Please design the axle for a small rail carriage that lives on a roof. Two per carriage, 300 a year, both alike, though only one is driven.

All positions are from the carriage's middle. Two bearings with 20 mm bores sit with their balls at 160 mm either side, and their inner rings end at 167.5. Each wheel has a 15 mm bore with a 5 mm keyway and a hub 28 mm deep; the hub's inner face belongs at 182 and the tyre's middle at 199.5. A chain sprocket, bore 20 with a 6 mm keyway, covers 66 to 88 on one side.

Each wheel carries up to 270 N. The chain brings 28 N m, for moments up to 51 N m, and one wheel may have to take all of it. Wheels get changed on site.

I start from 20 mm bright bar in 303 stainless: it fits the bearings as it comes, turns freely and needs only passivating against rain.

Both ends are turned down to 15 mm from 182 outward, and the shoulder there locates the wheel. Each seat is 27.5 mm long, half a millimetre short of the hub, so an M6 screw in the tapped end clamps the wheel and not the axle. Changing a wheel takes that one screw.

Keys carry the torque: a 5 x 20 seat at each end and a 6 x 20 seat centred at 77 for the sprocket. The undriven axle simply leaves that one empty. With the peak of 51 N m in one end, the 15 mm section sees about 77 MPa in shear. Bending at the bearing, 270 N on 39.5 mm, adds 14 MPa. Together they count as about 134 MPa of tension, and 303 yields at 190 MPa or more.

CAD program (CadQuery, mm):

```python
"""Axle."""

import math
import cadquery as cq

SIDES = (-1, 1)
PITCH = {6: 1}
TAP_DRILL = {6: 5}
DRILL_POINT = math.tan(math.radians(31))
KEY_DEPTH = {5: 3, 6: 3.5}  # DIN 6885: in the shaft
SLIP = 0.02  # play of a shaft in a hub or bearing
WHEEL_X = 182
AXLE_D, WHEEL_BORE, WHEEL_HUB_L = 20, 15, 28
SPROCKET_X = -66
SPROCKET_L = 22
CHAMFER = 0.5


def drill_depth(d, thread):
    return thread + 3 * PITCH[d]


def shaft(d, length):
    """A round bar along z, centred, with broken end edges."""
    return cq.Workplane("XY").cylinder(length, (d - SLIP) / 2).faces("|Z").edges().chamfer(CHAMFER)


def key_seat(d, width, length, z):
    """DIN 6885 seat on the +x side of a shaft along z: shaft diameter, key width, key length, z of its middle."""
    depth = KEY_DEPTH[width]
    return (
        cq.Workplane("YZ", origin=(d / 2 - depth, 0, z))
        .slot2D(length, width, 90)
        .extrude(depth + 1)
    )


def tapped(z, way, d, thread):
    """Blind tapped hole along z, from the face at z into the way (1 or -1), with the drill's point."""
    r, deep = TAP_DRILL[d] / 2, drill_depth(d, thread)
    profile = [(0, 0), (d / 2, 0), (d / 2, thread), (r, thread), (r, deep), (0, deep + r * DRILL_POINT)]
    return (
        cq.Workplane("XZ")
        .polyline([(u, z + way * v) for u, v in profile])
        .close()
        .revolve(360, (0, 0), (0, 1))
    )


AXLE_END = WHEEL_X + WHEEL_HUB_L - 0.5
AXLE_KEYS = [
    *((WHEEL_BORE, 5, 20, s * (WHEEL_X + WHEEL_HUB_L / 2)) for s in SIDES),
    (AXLE_D, 6, 20, SPROCKET_X - SPROCKET_L / 2),
]
END_THREAD = 13

axle = shaft(AXLE_D, 2 * WHEEL_X).union(shaft(WHEEL_BORE, 2 * AXLE_END))
for key in AXLE_KEYS:
    axle = axle.cut(key_seat(*key))
for s in SIDES:
    axle = axle.cut(tapped(s * AXLE_END, -s, 6, END_THREAD))

result = axle
```
